The robot backs into things. Its rear box needs a soft edge that houses a ribbon switch, so that a touch anywhere along the back and sides is felt and the box does not mark furniture.

The box's back wall is 228 mm wide. At each end a side wall, 140 mm long, runs forward and outward, 15° off straight ahead, so the edge turns through 75° at each corner. The box's top is 192 mm above the floor, and the bumper's middle belongs at 185. Over the band from 177.5 to 192.5 mm the box's corners are cut back 9 mm each way.

The switch is a flexible ribbon, 8 mm high, 5 deep and about 510 long, with its leads at the left front end. It must not be pressed when nothing touches. A robot of 35 kg moves at up to 1 m/s. Indoor use, 50 sets a year.

A touch must press the ribbon at any point, so the bumper has the same section all along: a hollow neoprene extrusion, cut to about 510 mm and bonded to the box. Extruding suits a constant section, and bending happens as it is stuck on. A moulded part would need a long tool for 50 a year.

The section is 12 mm deep and 15 high with 2.5 mm walls and 5 mm corner radii. The hollow is therefore 7 × 10 mm. The 5 × 8 mm ribbon lies against the bonded side, with 1 mm free above and below. In front of it 2 mm stay open, so the outer wall must give that much before the switch feels anything.

At the corners the strip's middle line bends to an 18 mm radius, 12 mm inside. The cut-back corners of the box make room for that. Each end stops 4 mm behind the front of its side wall.

The model, in CadQuery:

```python
"""Rear bumper. z = 0 is the strip's mid-height, 185 above the floor; x = 0 is the robot's middle, y = 0 its wheel axle, and +y is forward."""

import math
import cadquery as cq

SHEET = 2
BODY_X = 148
BOX_REAR = -273
BOX_KNEE = -138
BOX_ANGLE = 15
BOX_PLAY = 0.1  # gap on each side between the robot's body and the box's sheet, for the paint
BOX_X = BODY_X + BOX_PLAY + SHEET
BOX_SIDE_L = (BOX_KNEE - BOX_REAR) / math.cos(math.radians(BOX_ANGLE))
STRIP_W, STRIP_H, STRIP_R, STRIP_WALL = 12, 15, 5, 2.5
STRIP_CORNER_R = 18
STRIP_START = 4


def polar(angle, r):
    """A point at the distance r from the origin, angle degrees from dead astern toward +x."""
    return r * math.sin(math.radians(angle)), -r * math.cos(math.radians(angle))


BOX_WALL = cq.Plane(
    origin=(BOX_X, BOX_KNEE, 0),
    xDir=(*polar(90 - BOX_ANGLE, 1), 0),
    normal=(*polar(-BOX_ANGLE, 1), 0),
)


def by_wall(out, along):
    return BOX_WALL.toWorldCoords((out, 0, along)).toTuple()[:2]


STRIP_CORNER = by_wall(STRIP_W / 2, BOX_SIDE_L + STRIP_W / 2 * math.tan(math.radians(90 - BOX_ANGLE) / 2))
STRIP_END = by_wall(STRIP_W / 2, STRIP_START)
STRIP_PATH = [STRIP_END, STRIP_CORNER, (-STRIP_CORNER[0], STRIP_CORNER[1]), (-STRIP_END[0], STRIP_END[1])]

path = cq.Wire.makePolygon([cq.Vector(x, y, 0) for x, y in STRIP_PATH]).fillet(STRIP_CORNER_R)


def sweep_section(w, h, r):
    """x is outward."""
    section = cq.Sketch().rect(w, h).vertices().fillet(r)
    plane = cq.Plane(origin=(*STRIP_END, 0), xDir=BOX_WALL.xDir, normal=BOX_WALL.zDir)
    return cq.Workplane(plane).placeSketch(section).sweep(path)


strip = sweep_section(STRIP_W, STRIP_H, STRIP_R).cut(
    sweep_section(STRIP_W - 2 * STRIP_WALL, STRIP_H - 2 * STRIP_WALL, STRIP_R - STRIP_WALL)
)

result = strip
```
